Please design the lower half of a two-blade rotor's centre, for a folding toy aircraft. Heights are along the rotor axis from the arm's upper face.

Below it, a gear's stem ends in a shoulder at 3.2. From there a square, 2.8 mm across with corners rounded to 0.6 mm and 0.6° of taper, rises to 8.4, with a pilot hole for a 1.4 mm screw in its top. The arm's dome reaches up to 1.9. Above, a separate cap closes the rotor at 9.4, held by that one central screw.

The two blades have eyes 2.6 mm thick with 2.7 mm holes and an outer radius of 3.2. They pivot 6.5 mm on each side of the axis, between heights 6.7 and 9.3, and must swing freely by 98° both ways. Beyond each eye the blade's root starts 4 mm from the pivot, 7 mm wide. At 8,000 rpm each pulls outward with 9 N. Drive torque peaks at 5 mN m. 800,000 a year.

The blades must stay loose however hard the screw is driven. So a central column, 6 x 7 mm, rises to 9.4 and takes the clamping, and the blade eyes keep 0.1 mm above and below. At 6 mm long the column also clears the eyes by 0.3 mm, and it ends their swing.

It is an ABS injection moulding. Each blade turns on a 2.5 mm post moulded on a bar 20.6 mm long and 1.4 thick. If the bar alone held the post, the blade's pull would bend it at 9 x 1.4 / 1.53 = 8 MPa, which ABS bears. The posts run on to 10.4, so the cap can hold their upper ends too.

A square socket with 0.03 mm of play per side takes the torque, and a 5.2 mm stem sits on the gear's shoulder. The socket ends at 8.6, 0.2 mm above the square's top, because at 8.4 a square moulded slightly long would hold the stem off the shoulder. That leaves the column's roof 0.8 mm thick, with a 1.6 mm hole for the screw. Notches in the column's sides thin the plastic round the socket, against sinks.

The part in build123d (millimetres):

```python
"""Hub."""

import math
from build123d import *

DRAFT = 1.0
RIB_DRAFT = 0.6
SMALL_CLEAR = 1.6
STEM_Z = 3.2
SQUARE, SQUARE_Z = 2.8, 8.4
SQUARE_ROOM = 0.2  # over the square's top, so that the stem sits on the gear's shoulder
HUB_L, HUB_W, HUB_R = 20.6, 7.4, 3
HUB_STEM_D = 5.2
BAR_Z = (5.2, 6.6)
CAP_Z = (9.4, 11.6)
PIVOT_X, PIVOT_D, PIVOT_TOP = 6.5, 2.5, 10.4
COLUMN_L = 6
Z = Vector(0, 0, 1)
BOTH = (1, -1)


def tan(degrees):
    return math.tan(math.radians(degrees))


def oblong(x0, x1, y0, y1, r=0):
    return [(x1, y0, r), (x1, y1, r), (x0, y1, r), (x0, y0, r)]


def outline(points, inset=0):
    """A face from anticlockwise corners (x, y, radius), drawn inset inside them."""
    corners, radii = [], []
    for a, b, c in zip(points[-1:] + points[:-1], points, points[1:] + points[:1]):
        u, v = (Vector(*b[:2]) - Vector(*a[:2])).normalized(), (Vector(*c[:2]) - Vector(*b[:2])).normalized()
        corners.append(Vector(*b[:2]) + Z.cross(u + v) * (inset / (1 + u.dot(v))))
        radii.append(max(b[2] - inset, min(b[2], 2.6)) if len(b) > 2 and b[2] else 0)
    with BuildSketch() as sketch:
        Polygon(*corners, align=None)
        for corner, r in zip(corners, radii):
            if r:
                fillet(sketch.vertices().sort_by_distance(corner)[0], r)
    return sketch.face()


def prism(face, z0, z1, angle=DRAFT, at=None):
    """The face extruded from z0 to z1, narrowing by the draft angle on its way; it has its own size at the height at."""
    at, way = z0 if at is None else at, Z * math.copysign(1, z1 - z0)
    with BuildPart() as solid:
        extrude(Pos(0, 0, z0) * face, amount=abs(z1 - z0), dir=way)
        if angle:
            draft([f for f in solid.faces() if abs(f.normal_at().Z) < 0.5], Plane((0, 0, at), z_dir=way), angle)
    return solid.solid()


def peg(at, d, root, tip, angle=RIB_DRAFT):
    """A boss, or the core of a hole, along z; d holds at the tip."""
    plane = Plane((*at, root), z_dir=Z * math.copysign(1, tip - root))
    high = abs(tip - root)
    return Solid.make_cone(d / 2 + high * tan(angle), d / 2, high, plane) if angle else Solid.make_cylinder(d / 2, high, plane)


def square(play=0, room=0):
    """The drive square between the wheel's stem and the hub."""
    return prism(outline(oblong(-SQUARE / 2, SQUARE / 2, -SQUARE / 2, SQUARE / 2, 0.6), -play), STEM_Z, SQUARE_Z + room, RIB_DRAFT)


def hub_plan():
    return outline(oblong(-HUB_L / 2, HUB_L / 2, -HUB_W / 2, HUB_W / 2, HUB_R))


with BuildPart() as part:
    add(prism(hub_plan(), BAR_Z[1], BAR_Z[0], 3))
    add(peg((0, 0), HUB_STEM_D, BAR_Z[0], STEM_Z, 2))
    add(prism(outline(oblong(-COLUMN_L / 2, COLUMN_L / 2, 0.2 - HUB_W / 2, HUB_W / 2 - 0.2, 0.3)), BAR_Z[1], CAP_Z[0]))
    add([prism(outline(oblong(-1.9, 1.9, y - 0.8, y + 0.8)), CAP_Z[0] + 1, BAR_Z[1]) for y in (HUB_W / 2 - 0.1, 0.1 - HUB_W / 2)], mode=Mode.SUBTRACT)
    add([peg((side * PIVOT_X, 0), PIVOT_D, BAR_Z[1], PIVOT_TOP, 0) for side in BOTH])
    chamfer(part.edges().group_by(Axis.Z)[-1], 0.2)
    add(square(0.03, SQUARE_ROOM), mode=Mode.SUBTRACT)
    with Locations((0, 0, CAP_Z[0])):
        Hole(SMALL_CLEAR / 2, 2)

result = part.part
```
